Two levelling rods keep a robot's hand upright. Each rod end needs a part that joins the rod to its joint bearing and lets the fitter set the rod's length.

Mating parts, from the bearing's centre:
- Spherical plain bearing GE 25, sealed and PTFE-lined, so it needs no grease: outer ring 42 mm, 16 wide; inner ring 20 wide, clamped between a pin's head and a spacer, both 32 across. It must not creep out sideways.
- The rod lies in the bearing's middle plane. It ends in an M16 stud, which needs 28 mm of thread and a lock nut, whose face is 105 mm from the centre.
- A fixed plate lies 16 mm from the middle plane on one side, and a link passes 19 mm from it on the other.

Load: 16 kN, pull and push, in an emergency stop. Dusty hall. 800 a year.

With 16 mm to the nearest plate, the eye can be 25 thick and still clear it by 3.5. The pin's head and the spacer reach 2.5 into it, through openings at least 38 across. It's laser-cut from S355 plate, then bored and tapped.

The bearing goes into a K7 bore, 41.982 to 42.007, against a 4.5 shoulder, and a circlip in a 44.5 groove holds the other side. That puts the 16 mm ring exactly in the middle of the thickness, in line with the stud, so the rod's force doesn't bend the eye. A bore of 41.96 would be too tight for a lined bearing: it would squeeze the ring by up to 0.04, and the joint might bind. K7 squeezes it by 0.018 at most. Some rings will slide in by hand, but the shoulder and the circlip keep those in too.

A 35 mm radius leaves about 714 mm² across the bore: 16,000 / 714 = 22 MPa. The flanks taper to a 44 wide neck. The M16 thread runs in 36 deep, 8 more than the stud needs, and that is the room for setting the length. Beside the thread 4.5 mm of wall remains on each face. The stud is the more heavily loaded piece, at 16,000 / 157 = 102 MPa in its thread.

CAD program (build123d, mm):

```python
"""Rod eye. z runs along the bearing's axis from one face, so the bearing's centre is at z = 12.5; the stud enters along x."""

import math
from build123d import *

PITCH = {3: 0.5, 4: 0.7, 5: 0.8, 6: 1, 8: 1.25, 10: 1.5, 12: 1.75, 16: 2}  # ISO 261 coarse
LEAD_IN = 0.8
ROD_PRESS = 0.005  # off the lined bearing's seat: the middle of K7, 41.982 to 42.007


def toward(p, length, angle):
    return p[0] + length * math.cos(math.radians(angle)), p[1] + length * math.sin(math.radians(angle))


def bearing_of(p, q):
    return math.degrees(math.atan2(q[1] - p[1], q[0] - p[0]))


ROD_BEARING = (25, 42, 20)
ROD_RACE = 16
EYE_R, EYE_L, EYE_T, EYE_NECK = 35, 105, 25, 44
EYE_GROOVE, EYE_GROOVE_W = 44.5, 1.85  # DIN 472 42 x 1.75
STUD_IN = 28
DOWN = (Align.CENTER, Align.CENTER, Align.MAX)
X = Vector(1, 0, 0)


def frame(origin, z, x=None):
    return Location(Plane(origin=origin, z_dir=z, x_dir=x))


def tangent(first, second):
    """The line from one circle (x, y, r) to the next that has both on its left."""
    normal = bearing_of(first, second) - math.degrees(math.acos((first[2] - second[2]) / math.dist(first[:2], second[:2])))
    return toward(first, first[2], normal), toward(second, second[2], normal)


def wrap(*circles):
    """The outline that runs anticlockwise round circles (x, y, r); r = 0 is a corner."""
    lines = [tangent(a, b) for a, b in zip(circles, circles[1:] + circles[:1])]
    with BuildSketch() as shape:
        with BuildLine():
            for (p, q), (r, _) in zip(lines, lines[1:] + lines[:1]):
                straight = Line(p, q)
                if math.dist(q, r) > 1e-6:
                    TangentArc(q, r, tangent=straight % 1)
        make_face()
    return shape.face()


def drilled(places, d, depth):
    with Locations(*places):
        Cylinder(d / 2, depth, align=DOWN, mode=Mode.SUBTRACT)


def bored(places, d, depth):
    """A seat with a lead-in chamfer."""
    drilled(places, d, depth)
    with Locations(*places):
        Cone(d / 2, d / 2 + LEAD_IN, LEAD_IN, align=DOWN, mode=Mode.SUBTRACT)


def tapped(places, size, depth, through=False):
    drilled(places, size, depth)
    if not through:
        drilled(places, size - PITCH[size], depth + 3 * PITCH[size])


EYE_SEAT = (EYE_T + ROD_RACE) / 2

with BuildPart() as eye:
    extrude(wrap((0, 0, EYE_R), (EYE_L, -EYE_NECK / 2, 0), (EYE_L, EYE_NECK / 2, 0)), amount=EYE_T)
    bored([Pos(0, 0, EYE_T)], ROD_BEARING[1] - ROD_PRESS, EYE_SEAT)
    drilled([Pos(0, 0, EYE_T)], ROD_BEARING[1] - 4, EYE_T)
    drilled([Pos(0, 0, EYE_SEAT + EYE_GROOVE_W)], EYE_GROOVE, EYE_GROOVE_W)
    tapped([frame((EYE_L, 0, EYE_T / 2), X)], 16, STUD_IN + 8)

result = eye.part
```
